Three flat layers of a toy gripper are held together here by one part, pushed in by a child from behind without tools or glue. In order from the back they are a rear guide with a slot of 2 × 14.9 mm, the frame with one of 2 × 11.9 mm and a front guide with one of 2 × 6.2 mm, each 2 mm thick and with the slots on one centre line. A 2 mm slider runs between the two guides, in the frame's plane, and must keep at least 0.25 mm of play in all, however hard the layers are pressed together; the front guide goes on last, by hand, and must stay on when the slider is pushed against it. We need 40,000 a year.

Pressing must not pinch the slider, so shoulders and a card shim set the distances and not the fit in the slots. From the underside of the head, the frame's shoulder is at 2.25 mm and the front guide's at 4.5 mm. With the rear guide up against the head, 2.5 mm remains for the slider. But no shoulder keeps the rear guide and the frame from slipping forward, up to the front guide. With only the frame between the guides, a hard squeeze beside the head would leave 2 mm, and none of the 0.25 mm of play. The kit's designer is therefore asked for a 0.3 mm card shim for each key, 6 × 18 mm with a slot of 2 × 15 mm, which the child puts over the key between the rear guide and the frame. At least 2 + 0.3 = 2.3 mm then remains, so the slider keeps 0.3 mm of play. The frame rests on the card, 0.05 mm in front of its shoulder. The necks, 15 and 12 mm wide, press by 0.1 mm, which only stops rattle.

The key is laser-cut from 2 mm plywood, with the grain along two sprung tongues 1.6 mm wide. Their barbs reach 0.4 mm past the slot at each end and catch at 6.6 mm, 0.1 mm beyond the front guide.

The tongues are rooted 4 mm deep in the head. They bend over 10.6 mm instead of 6.6, which cuts the strain to about 40%. The 1.2 mm between the barbs' backs lets both close by 0.4 mm.

The head is 18 × 8 mm, so it laps 1.5 mm over the rear slot at each end.

The model, in build123d:

```python
"""Guide key. The rear guide seats under the head, the frame on a 0.3 mm card shim, just past the first shoulder, and the front guide on the second,
where two barbed tongues snap over it."""

from math import copysign, radians, tan
from build123d import *

sheet = 2  # as gauged: sheets are graded into lots within 0.03, and every slot and shoulder follows the lot's thickness
slide_play = 0.25  # between the slider and each guide
lead_in = 0.6  # chamfer on the necks, half as deep as long
key_bite = 0.4
barb_length, barb_land, barb_angle = 2.5, 1, 25
key_end = 7  # over the barbs
key_end_gap = 1.2  # between the barbs' backs, for them to close
latch_play = 0.1  # between the front guide and the barbs
tongue_width, tongue_gap = 1.6, 1  # the two sprung tongues, and the room outside each
tongue_root = 4  # their depth in the head
frame_neck, rear_neck = 12, 15  # the key's width in the frame and in the rear guide
key_head_width, key_head_height, key_head_radius = 18, 8, 3
tenon_width = key_end - 2 * key_bite
guide_layer = sheet + slide_play
neck_length = 2 * sheet + 2 * slide_play  # sets the width of the slider's channel


def outline(corners):
    """A face through corners (x, y, radius), each rounded by its radius."""
    with BuildSketch() as shape:
        with BuildLine():
            Polyline([(x, y) for x, y, _ in corners], close=True)
        make_face()
        for x, y, radius in corners:
            if radius:
                fillet(shape.vertices().sort_by_distance((x, y, 0))[0], radius)
    return shape.sketch


def symmetric(corners):
    """The corners of a right half, followed by those of the left half."""
    return corners + [(-x, y, radius) for x, y, radius in reversed(corners)]


def barb(edge, crest, y):
    """The corners of a barb: a square catch from edge to crest at y, a land, and a ramp back to its tip."""
    ramp = copysign((barb_length - barb_land) * tan(radians(barb_angle)), edge - crest)
    return [(edge, y, 0), (crest, y, 0), (crest, y + barb_land, 0), (crest + ramp, y + barb_length, 0)]


catch = neck_length + sheet + latch_play
outside, inside = tenon_width / 2, tenon_width / 2 - tongue_width
root_radius = 0.4 * tongue_gap
edge = outline(symmetric([
    (key_head_width / 2, -key_head_height, key_head_radius),
    (key_head_width / 2, 0, 0),
    (rear_neck / 2, 0, 0),
    (rear_neck / 2, guide_layer - lead_in, 0),
    (rear_neck / 2 - lead_in / 2, guide_layer, 0),
    (frame_neck / 2, guide_layer, 0),
    (frame_neck / 2, neck_length - lead_in, 0),
    (frame_neck / 2 - lead_in / 2, neck_length, 0),
    (outside + tongue_gap, neck_length, 0),
    (outside + tongue_gap, -tongue_root, root_radius),
    (outside, -tongue_root, root_radius),
    *barb(outside, key_end / 2, catch),
    (key_end_gap / 2, catch + barb_length, 0),
    (key_end_gap / 2, catch, 0),
    (inside, neck_length, 0),
    (inside, -tongue_root, sheet / 2),
]))
with BuildPart() as key:
    extrude(edge, amount=sheet)

result = key.part
```
